This cover closes the opening under the left wheel arm's pivot on a floor robot, and keeps the pivot pin from creeping out. Measure x outboard from the robot's centre, y forward, z up from the floor.

It lies in a recess whose roof is at z 12, flush with the underside at z 10. The recess has corners (75.7, 39.9), (81.8, 27.5), (99.3, 27.5), (99.3, 38.7), (138.3, 38.7), (138.3, 68.6) and (75.7, 68.6), and is cut off at radius 143.9. Pilot bores of 2.1 mm open into it at (89, 64.5) and (85.5, 31.7).

The pin is 3 mm thick. It lies along x at y 55.5, z 17, and its outer end is at x 127.2. Beyond that end the recess's roof is open, from x 127.2 to 129.2 and from y 52.2 to 60. Nothing drives it outward but vibration. When the arm hangs, its underside comes down to z 12.3 at y 39. Dust, and scraping on door sills. 20,000 a year.

The cover has to fill a shallow recess, carry two screws and stand in the way of one pin. It is a flat ABS moulding 2 mm thick, which brings it flush with the underside, and it stays 0.3 inside the recess all round.

One upright rib does the real work. It is 1.4 thick and 5 wide, stands 0.2 beyond the pin's end and reaches z 18.5, the top of the pin, so the whole end face is covered. The pin can creep only about 0.2.

The two screws are countersunk. A 2.6 screw's head needs a cone about 1 mm deep, which leaves half the plate under it, and nothing hangs down to catch on a sill.

Under the arm, the rear edge stops at y 39. The hanging arm passes 0.3 above the plate there, and further back it would strike it.

The model, in CadQuery:

```python
"""Left wheel cover, mirrored from the right one. Here +x is the robot's right, so the cover lies at negative x."""

import cadquery as cq

DRAFT = 0.6
CLEAR = {2: 2.2, 2.2: 2.4, 2.5: 2.7, 2.6: 2.9, 2.9: 3.2, 3: 3.2}
SUNK_HEAD = {2.2: 4.2, 2.6: 5.0}
UNDER_Z = 10
COVER_Z = 12
WHEEL_COVER = [(76, 40), (82, 27.8), (99, 27.8), (99, 39), (138, 39), (138, 68.3), (76, 68.3)]
WHEEL_COVER_SCREWS = [(89, 64.5), (85.5, 31.7)]
COVER_CLIP_R = 143.6
ARM_PIVOT = (55.5, 17)
PIVOT_LUGS = ((103.5, 107.5), (124.6, 127.2))


def make_right_wheel_cover():
    (y, z), x = ARM_PIVOT, PIVOT_LUGS[1][1] + 0.2
    base = cq.Workplane("XY", origin=(0, 0, UNDER_Z))
    clip = base.circle(COVER_CLIP_R).extrude(COVER_Z - UNDER_Z)
    # keeps the arm's pin in
    stop = (
        cq.Workplane("XY", origin=(x + 1.4 / 2, y, COVER_Z))
        .rect(1.4, 2 * 2.5)
        .extrude(z + 1.5 - COVER_Z, taper=DRAFT)
    )
    return (
        base.polyline(WHEEL_COVER).close().extrude(COVER_Z - UNDER_Z)
        .intersect(clip)
        .union(stop)
        # seen from below, y runs the other way
        .faces("<Z").workplane(origin=(0, 0, UNDER_Z))
        .pushPoints([(sx, -sy) for sx, sy in WHEEL_COVER_SCREWS])
        .cskHole(CLEAR[2.6], SUNK_HEAD[2.6], 90)
    )


result = make_right_wheel_cover().mirror("YZ")
```
